A tilting launch ramp is pushed up by a hydraulic ram on each side. Design the arm that joins a ram's pin to the ramp. Eight a year.

Take the pin as datum, x aft, z up, in the ramp's own frame. Two square tubes of 60 mm, in aluminium, end flat against your part's inner face; their centres are at x 160 and 560, z -290. The ram's fork is 33.5 mm wide inside and 70 mm deep from the pin. The pin is 25 mm and turns in two polymer bushes pressed in from both sides: 28 mm outside, 14.5 mm deep, with flanges 35 mm across and 1.5 thick.

The ram pushes with 9.8 kN, aft and upward, at 22 degrees above x with the ramp down and 63 degrees with it up. Salt spray.

Pushing on one tube alone would twist it, since the pin lies well above and ahead of it. So the arm spans both. The push makes a moment of up to 4.5 kN m about the middle of the tubes, and over their 400 mm spacing that becomes 11 kN up on one and down on the other, besides the push itself, as bending instead of twist.

It is one flat plate of 6061-T6, milled for the sake of the bushes' bore. With two 1.5 mm flanges in a 33.5 mm fork, 30 mm of plate leaves 0.5 mm of play. Round the 28 mm eye the radius is 28: 28 x 30 = 840 mm² carry 9.8 kN at 12 MPa.

The foot runs at least 15 mm past the tubes fore and aft and 10 mm above and below, room for a weld all round. The three-cornered middle carries little, so I cut it out with round corners to save weight.

CAD program (CadQuery, mm):

```python
"""Ram horn. Spans both lift beams, which so carry no twist."""

import math
import cadquery as cq

ARM = 30
TONGUE = 28
EYE_BORE = 28
RAIL_Z = 2790
CHANNEL = (100, 60, 10)
RAIL_FOOT = RAIL_Z - CHANNEL[0] / 2
BEAM = (60, 8)
LIFT_BEAMS = (14160, 14560)
HORN_X = 14000
HORN_Z = 3000


def lug(foot, radius, thick, bore=EYE_BORE):
    """A plate round a pin at the origin, that runs out to the points `foot` (x, z)."""
    reach = lambda p, side: math.atan2(p[1], p[0]) + side * math.acos(radius / math.hypot(*p))
    start, end = reach(foot[-1], 1), reach(foot[0], -1) + 2 * math.pi
    touch = [(radius * math.cos(a), radius * math.sin(a)) for a in (start, (start + end) / 2, end)]
    return (
        cq.Workplane("XZ")
        .polyline([*foot, touch[0]])
        .threePointArc(touch[1], touch[2])
        .close()
        .moveTo(0, 0)
        .circle(bore / 2)
        .extrude(thick / 2, both=True)
    )


fore, aft, foot = LIFT_BEAMS[0] - HORN_X - 45, LIFT_BEAMS[1] - HORN_X + 45, RAIL_FOOT - BEAM[0] - HORN_Z - 10
window = (
    cq.Workplane("XZ")
    .polyline([(fore + 45, foot + 95), (aft - 130, foot + 75), (fore + 5, foot + 215)])
    .close()
    .extrude(ARM, both=True)
    .edges("|Y and (not >X)")
    .fillet(20)
    .edges("|Y and >X")
    .fillet(12)
)
horn = lug([(fore, foot), (aft, foot), (aft, foot + 80)], TONGUE, ARM).cut(window)

result = horn
```
